Tail cover of a small drone, fitted last from behind; 60,000 a year. x across, y rearward, z above ground; mm.
- Body sides: end on a stepped seam, y 17 to 35.5, z 8 to 95. Screw bosses end at (±14.2, 17.6, 19.5) and (±14.2, 33.2, 81).
- Frame hub: rear face y 22, z 39.3–56.5; must not slide back. Arms 16.5 across leave it sideways.
- Battery: 28 x 17.6, centre z 66.95, slides out rearward. Its latch barbs, 14 high, reach x ±14.8 with their rear at y 29.2. Finger pads, 8.4 high, y 25.4–35.8, must be reachable.
- Latch load: 2 N in a hard landing.
- Nose shell: forked ribs at roof (y 36.7, z 91.9) and belly (y 22.2, z 13.95) need holding.
- Power button: 6 across, shoulder y 20, z 31. Switch board: rear face y 17.15, holes x ±7.6.

Everything meets this cover along y, so it is one ABS cup with 1 mm walls, drawn rearward, and each seat is a post or pad on its inner face.

Four screw wells land on the body's bosses. Two pads reach forward to the hub's rear face at y 22, to lock the frame in its slot. Each arm notch starts at x ±10, outside the pads, and runs outward from there through the side wall. Notches cut right across the cover would take the pads' middles with them, and of 16.6 mm of height each pad would keep only 1.3 mm at its bottom and a 0.15 mm sliver at its top. Two wedges enter the shell's forked ribs as the cover goes home, so roof and belly need no screws at their ends.

The battery passes a door 28.4 mm wide. A barb at 14.8 mm therefore overlaps its edge by 0.6 mm. The catch faces stand at y 29.6, 0.4 mm behind the barbs, so that they drop in freely. Notches 9 mm high let the finger pads out. They split each catch into an upper and a lower lug, which is why the 14 mm height of the barb matters.

A sleeve with a bore of about 6.2 mm guides the button, and two bosses hold the switch board ahead of it.

The model, in build123d:

```python
"""Rear housing."""

import functools
import math
from build123d import *

WALL = 1.0
DRAFT = 0.6
PILOT_D = 1.35
PILOT_LAND = 2.8
CLEAR_D = 1.9
BOSS_D, WELL_D, WELL_BOSS_D = 3.6, 3.5, 5.3
SEAT = 1.2  # plastic under a screw's head
ARM_R = 8.25
ARM_Z = 45.6
HUB_X = 16
HUB_REAR = 22
HUB_LOW, HUB_HIGH = 39.3, 56.5
CREASE_X = 14.7
EDGE_X = 20
BODY_ROWS = [((60, 97.2), (60, 95.4), (60, 92.2), (60, 60.6)),
             ((30, 93.9), (30, 92.1), (30, 88.9), (30, 60.4)),
             ((3, 90.4), (4, 88.9), (5, 85.8), (6, 60.2)),
             ((-20, 84.3), (-18, 83.2), (-16, 80.8), (-10, 59.8)),
             ((-41, 75.5), (-37.7, 74.6), (-34, 72.9), (-21, 58.4)),
             ((-57.2, 66.7), (-54, 65.2), (-48, 64.7), (-27.5, 55.6)),
             ((-67, 59.2), (-63.6, 58), (-56, 57.9), (-30.2, 52.2)),
             ((-70.8, 52.5), (-67.1, 51.6), (-58.6, 52), (-31, 49)),
             ((-68.5, 45.3), (-64.5, 45), (-56.1, 46), (-30.6, 46)),
             ((-61.6, 35.3), (-58, 36), (-49.4, 36.5), (-28.6, 41.6)),
             ((-52.4, 24.3), (-48.5, 25.3), (-40.8, 26.3), (-24.6, 37.2)),
             ((-44.2, 16), (-40.2, 17.7), (-33, 18.6), (-20.6, 34.8)),
             ((-36, 11.3), (-32.5, 13.4), (-26.5, 14.8), (-16.5, 33.6)),
             ((-22, 9.7), (-20, 11.8), (-16, 13.3), (-9, 33)),
             ((10, 10.4), (10, 12.3), (10, 13.6), (12, 33)),
             ((34, 11.8), (34, 13.7), (34, 15), (35, 33.2)),
             ((60, 13.3), (60, 15.2), (60, 16.5), (60, 33.4))]
CROWN_WALL, LIP_X = 1.7, 19
CROWN_WALLS = [1.2, 1.2, *[CROWN_WALL] * 8, 1.4, 1.3, 1.3, *[1.15] * 4]  # the nose shell's wall on the centre line, row by row
HOOKS = [(36.7, 91.9, 1), (22.2, 13.95, -1)]
HOOK_W = 6
HOOK_ANGLE = 5.2
SEAM = [(23.5, 8), (17, 22), (17, 29), (22.2, 38.2), (22.2, 58.4), (18.5, 61), (18.5, 73.3), (22, 75.4), (33, 75.6), (35.5, 95)]
TAIL_SCREWS = [(14.2, 17.6, 19.5), (14.2, 33.2, 81)]  # x, y of the boss's end, z
TAIL_ROWS = [(9, 19.3, 32), (16, 18.4, 26.4), (24, 17.1, 21.6), (31, 16.2, 23.2), (39, 16, 27.3), (48, 16, 31), (57, 16, 33.7), (66, 16.5, 35.6), (76, 17.5, 37.8), (86, 18.7, 40.2), (96, 19.8, 42.6)]
BUTTON_Z = 31
BUTTON_D = 6
BUTTON_SEAT_Y = 20
BUTTON_PLAY = 0.35
SWITCH_SCREW_X = 7.6
SWITCH_H = 1.5
SWITCH_BOARD_Y = BUTTON_SEAT_Y - WALL - BUTTON_PLAY - SWITCH_H
CASE_W = 28
CASE_H = 17.6
CASE_Z = 66.95
BAY_PLAY = 0.2
BARB_H = 14
CATCH_Y = 29.6
PAD_Y = (25.4, 35.8)
PAD_H = 8.4
SIDE = Plane.YZ  # (y, z), with its normal along +x
FRONT = Plane((0, 0, 0), x_dir=(-1, 0, 0), z_dir=(0, 1, 0))  # (-x, z), with its normal along +y


def tan(degrees):
    return math.tan(math.radians(degrees))


def via(u, v):
    """A point of an outline that an arc passes through."""
    return u, v, "arc"


def outline(points):
    """A face on XY. A point (u, v, r) is a corner rounded to r."""
    edges = []
    for k, a in enumerate(points):
        b, c = points[(k + 1) % len(points)], points[(k + 2) % len(points)]
        if a[-1] != "arc":
            edges.append(Edge.make_three_point_arc(a[:2], b[:2], c[:2]) if b[-1] == "arc" else Edge.make_line(a[:2], b[:2]))
    face = Face(Wire(edges))
    for p in points:
        if len(p) == 3 and p[2] != "arc":
            face = face.fillet_2d(p[2], [face.vertices().sort_by_distance(p[:2])[0]])
    return face


def oblong(u0, u1, v0, v1, radius=0):
    return [(u, v, radius) if radius else (u, v) for u, v in ((u0, v0), (u1, v0), (u1, v1), (u0, v1))]


def prism(sketch, h0, h1, draft=0.0, on=Plane.XY):
    """An outline extruded from h0 to h1 along a plane's normal; with draft it narrows toward h1."""
    face, height = sketch if isinstance(sketch, Face) else outline(sketch), h1 - h0
    solid = Solid.extrude_taper(face, face.normal_at() * abs(height), draft) if draft else Solid.extrude(face, (0, 0, height))
    if solid.center().Z * height < 0:
        solid = solid.mirror(Plane.XY)
    return solid.moved(on.location * Pos(0, 0, h0))


def pin(d, h0, h1, at=(0, 0), draft=0.0, on=Plane.XY):
    """A round post, d across at h0. With draft it narrows toward h1, with a negative draft it widens."""
    base, length = Plane((*at, h0), z_dir=(0, 0, h1 - h0)), abs(h1 - h0)
    post = Solid.make_cone(d / 2, d / 2 - length * tan(draft), length, base) if draft else Solid.make_cylinder(d / 2, length, base)
    return post.moved(on.location)


def turned(points, on=Plane.XY):
    """An outline of (radius, height) revolved about a plane's normal."""
    return Solid.revolve(outline(points).moved(Plane.XZ.location), 360, Axis.Z).moved(on.location)


def pilot(h0, h1, at=(0, 0), on=Plane.XY):
    """A screw's pilot hole that opens at h0: a lead-in, a straight land, then draft."""
    way, r = math.copysign(1, h1 - h0), PILOT_D / 2
    points = [(0, h0), (r + 0.2, h0), (r, h0 + way * 0.2), (r, h0 + way * PILOT_LAND), (r - (abs(h1 - h0) - PILOT_LAND) * tan(0.8), h1), (0, h1)]
    return turned(points).moved(on.location * Pos(*at))


def well(seat, mouth, at=(0, 0), on=Plane.XY):
    """The room for a screw's head, from its seat out to mouth, and the clearance hole beyond the seat."""
    way, r = math.copysign(1, seat - mouth), WELL_D / 2
    past = seat + way * (SEAT + 0.1)
    points = [(0, mouth), (r + abs(seat - mouth) * tan(DRAFT), mouth), (r, seat), (CLEAR_D / 2, seat), (CLEAR_D / 2, past), (0, past)]
    return turned(points).moved(on.location * Pos(*at))


def cut(*solids):
    add(list(solids), mode=Mode.SUBTRACT)


CENTRE, CREASE, EDGE, WAIST = ([Vector(*row[k]) for row in BODY_ROWS] for k in range(4))
STATIONS = [sum((b - a).length for a, b in zip(CREASE[:k], CREASE[1:k + 1])) for k in range(len(CREASE))]


def blend(a, b, share):
    return [p + (q - p) * share for p, q in zip(a, b)]


def inset(line, depth):
    """A side profile moved into the body, by one depth or by one for each row."""
    moved, depths = [], depth if isinstance(depth, list) else [depth] * len(line)
    for k, p in enumerate(line):
        steps = [b - a for a, b in zip(line[max(k - 1, 0):k + 1], line[max(k - 1, 0) + 1:k + 2])]
        way = sum((step / step.length ** 2 for step in steps), Vector()).normalized()
        moved.append(p + Vector(-way.Y, way.X) * depths[k])
    return moved


def side_curve(line, x):
    return Edge.make_spline([(x, p.X, p.Y) for p in line], parameters=STATIONS)


def facet(x):
    return blend(CREASE, EDGE, (x - CREASE_X) / (EDGE_X - CREASE_X))


LIP = inset(facet(LIP_X + 0.55), 1.05)  # the shell's opening
SHELL_ROOM = (CREASE_X - 0.55, inset(CREASE, 1.05), inset(CENTRE, CROWN_WALLS))


def hook_wedge(y, z, start, end):
    """The side view of a hook's wedge, between two distances behind its tip."""
    half = lambda run: WALL / 2 + run * tan(HOOK_ANGLE)
    return [(y + start, z - half(start)), (y + end, z - half(end)), (y + end, z + half(end)), (y + start, z + half(start))]


def behind_seam(shift=0.0):
    return [*((y + shift, z) for y, z in SEAM), (70, SEAM[-1][1]), (70, SEAM[0][1])]


BAY_LOW, BAY_HIGH = CASE_Z - CASE_H / 2, CASE_Z + CASE_H / 2 + BAY_PLAY


def tail(inset=0.0):
    """The body's rounded rear end."""
    sections = []
    for z, half, rear in TAIL_ROWS:
        x, y, front = half - inset, rear - inset * 1.3, 8 - inset
        flare = (y - 6 - front) * tan(DRAFT) - 0.04
        corner = lambda way: Edge.make_bezier((way * (x - 0.04), y - 6, z), (way * (x - 0.1), y - 0.6, z), (way * (x - 1.5), y, z), (0, y, z))
        sides = Wire.make_polygon([(x - 0.04, y - 6, z), (x + flare, front, z), (-x - flare, front, z), (0.04 - x, y - 6, z)], close=False)
        sections.append(Wire([*sides.edges(), corner(-1), corner(1)]))
    return Solid.make_loft(sections)


def shell_room_height(y, roof):
    """(x, z) of the shell's inside at its centre, crease and lip."""
    rows = []
    for x, line in ((0, SHELL_ROOM[2]), (SHELL_ROOM[0], SHELL_ROOM[1]), (LIP_X, LIP)):
        curve = side_curve(line, x)
        near = min((curve @ (k / 500) for k in (range(150) if roof else range(350, 501))), key=lambda p: abs(p.Y - y))
        rows.append((x, near.Z + (-0.15 if roof else 0.15)))
    return rows


@functools.cache
def tail_outline():
    top, bottom = shell_room_height(33, True), shell_room_height(30, False)
    flip = lambda p: (-p[0], p[1])
    right = [bottom[1], bottom[2], (EDGE_X + 2, bottom[2][1] + 1), (EDGE_X + 2, top[2][1] - 2), top[2], top[1]]
    return [*right, via(*top[0]), *map(flip, reversed(right)), via(*bottom[0])]


def battery_door():
    half = CASE_W / 2 + BAY_PLAY
    return oblong(-half, half, BAY_LOW - BAY_PLAY, BAY_HIGH + 0.05, 0.4)


def pad_notch(grow=0.0):
    """The side view of the notches that the cartridge's finger pads stand out of."""
    front, half = PAD_Y[0] - 1.2 - grow, PAD_H / 2 + 0.3 + grow
    return [(front, CASE_Z - half, 1.2), (front + 30, CASE_Z - half - 30 * tan(DRAFT)), (front + 30, CASE_Z + half + 30 * tan(DRAFT)), (front, CASE_Z + half, 1.2)]


def arm_notches():
    """Where the rear arms pass the housing's sides; they start outside the pads that hold the frame."""
    with BuildSketch() as notch:
        with Locations((HUB_X + 0.6, ARM_Z + 2.4)):
            Ellipse(12.2, ARM_R + 0.15, rotation=8)
    return [prism(notch.face(), x, x + 30, on=SIDE) for x in (-40, 10)]


with BuildPart() as cover:
    add(tail())
    cut(tail(WALL))
    add(prism(behind_seam(0.1), -30, 30, on=SIDE), mode=Mode.INTERSECT)
    inside = tail(WALL / 2)
    # Screw wells, pads that hold the frame, the button's sleeve and the switch board's bosses
    for way in (1, -1):
        add([pin(WELL_BOSS_D, y, 50, (way * x, z), -DRAFT, FRONT) & inside for x, y, z in TAIL_SCREWS])
        add(prism(oblong(way * 6.5, way * 7.65, HUB_LOW, HUB_HIGH - 0.2), 40, HUB_REAR, DRAFT, FRONT) & inside)
        add(pin(BOSS_D, SWITCH_BOARD_Y, 40, (way * SWITCH_SCREW_X, BUTTON_Z), -DRAFT, FRONT) & inside)
        # The latch's catch, which the notch parts into an upper and a lower lug
        add(prism(oblong(way * CASE_W / 2, way * EDGE_X, CASE_Z - BARB_H / 2, CASE_Z + BARB_H / 2), CATCH_Y, 40, -DRAFT, FRONT) & inside)
    add(pin(BUTTON_D + 2.3, BUTTON_SEAT_Y, 40, (0, BUTTON_Z), -DRAFT, FRONT) & inside)
    add(prism(tail_outline(), 10, 50, on=FRONT), mode=Mode.INTERSECT)
    for way in (1, -1):
        cut(*(well(y + SEAT, 50, (way * x, z), FRONT) for x, y, z in TAIL_SCREWS))
        cut(pilot(SWITCH_BOARD_Y, SWITCH_BOARD_Y + 4.6, (way * SWITCH_SCREW_X, BUTTON_Z), FRONT))
    cut(pin(BUTTON_D + 0.4, 10, 30, (0, BUTTON_Z), DRAFT, FRONT), prism(battery_door(), 25, 50, on=FRONT))
    cut(*arm_notches(), prism(pad_notch(), -30, 30, on=SIDE))
    # Wedges that hold the shell's ends
    for y, z, _ in HOOKS:
        add(prism(hook_wedge(y, z, 0, 8), -HOOK_W, HOOK_W, on=SIDE) & prism(oblong(-HOOK_W / 2, HOOK_W / 2, 0, 110), y, 50, -DRAFT, FRONT) & inside)

result = cover.part
```
